A laboratory instrument's keypad needs a layer between its circuit board and its flexible cover foil. The layer sets the keys' free play and also protects the display behind it.

Datum: the centre line, and a line 8 mm below the board's lower edge.

- Board: 150 x 118 mm. An adhesive film of 0.1 mm lies on each side of the layer.
- Nine switches, 5.2 mm square and 1.5 mm high: one at (0, 34), four 14.75 mm from it above, below, left and right, and four at (±38.5, 43.5) and (±60, 43.5). Free play: 0.2 mm.
- The foil must bend easily over each switch, and the arrow keys must not press each other.
- Stud heads, 4.6 mm across and 0.5 mm high: (±22, 16), (±62, 18), (±62, 62), (±46, 119).
- A row of 12 cropped pins at 2.5 mm pitch, centred at (44, 28).
- Visible display area: 70 x 52.5 mm, centred at (0, 94.5).
- Methanol splashes; 1,000 needed yearly.

Clear polyester sheet does both jobs: it stands methanol, and left whole over the display it is the window. At 1.5 mm it is as thick as the switches are high, so the two adhesive films alone give the 0.2 mm of free play.

The outline and all openings are flat, so the plate is laser cut without a tool. The openings are much wider than the switches, because a short span of foil would be stiff. They measure 19.5 x 20 mm at the four single keys and 44 mm across at the round cluster. Neighbouring single openings still leave 2 mm of sheet between them.

In the cluster, four webs 2 mm wide reach inward to 13 mm from the centre. They support the foil between the arrows. Holes of 5.4 mm clear the stud heads, and a 39 x 4 mm slot clears the pins, so the plate lies flat on the board.

CAD program (build123d, mm):

```python
"""Front plate."""

from build123d import *

GAP = 0.2  # half the clearance left all round a stud head
PLATE_W, PLATE_H, PLATE_T, PLATE_S = 150, 118, 1.5, 67
PAD_S = 34
PAD_GAP = 2
KEY_U = (-60, -38.5, 38.5, 60)
KEY_S = 43.5
KEY_ROOM, PAD_ROOM_R, WEB_TIP_R = (19.5, 20), 22, 13  # the front plate's openings are wider than the keys, so that the foil gives easily; four webs part the arrows
STUDS = [(side * u, s) for side in (-1, 1) for u, s in ((22, 16), (62, 18), (62, 62), (46, 119))]
STUD_HEAD = 4.6
KEY_PLUG_AT = (44, 28)
KEY_PLUG_SLOT = (39, 4)


def key_rooms():
    """The front plate's openings under the keys."""
    with BuildSketch() as rooms:
        with Locations((0, PAD_S)):
            Circle(PAD_ROOM_R)
            with PolarLocations(PAD_ROOM_R, 4, start_angle=45):
                SlotOverall(2 * (PAD_ROOM_R - WEB_TIP_R), PAD_GAP, mode=Mode.SUBTRACT)
        with Locations(*[(u, KEY_S) for u in KEY_U]):
            RectangleRounded(*KEY_ROOM, 1.5)
    return rooms.sketch


def plate_blank():
    with BuildSketch() as blank:
        with Locations((0, PLATE_S)):
            RectangleRounded(PLATE_W, PLATE_H, 1)
        add(key_rooms(), mode=Mode.SUBTRACT)
        with Locations(*STUDS):
            Circle(STUD_HEAD / 2 + 2 * GAP, mode=Mode.SUBTRACT)
        with Locations(KEY_PLUG_AT):
            SlotOverall(*KEY_PLUG_SLOT, mode=Mode.SUBTRACT)
    return blank.sketch


with BuildPart() as plate:
    extrude(plate_blank(), PLATE_T)

result = plate.part
```
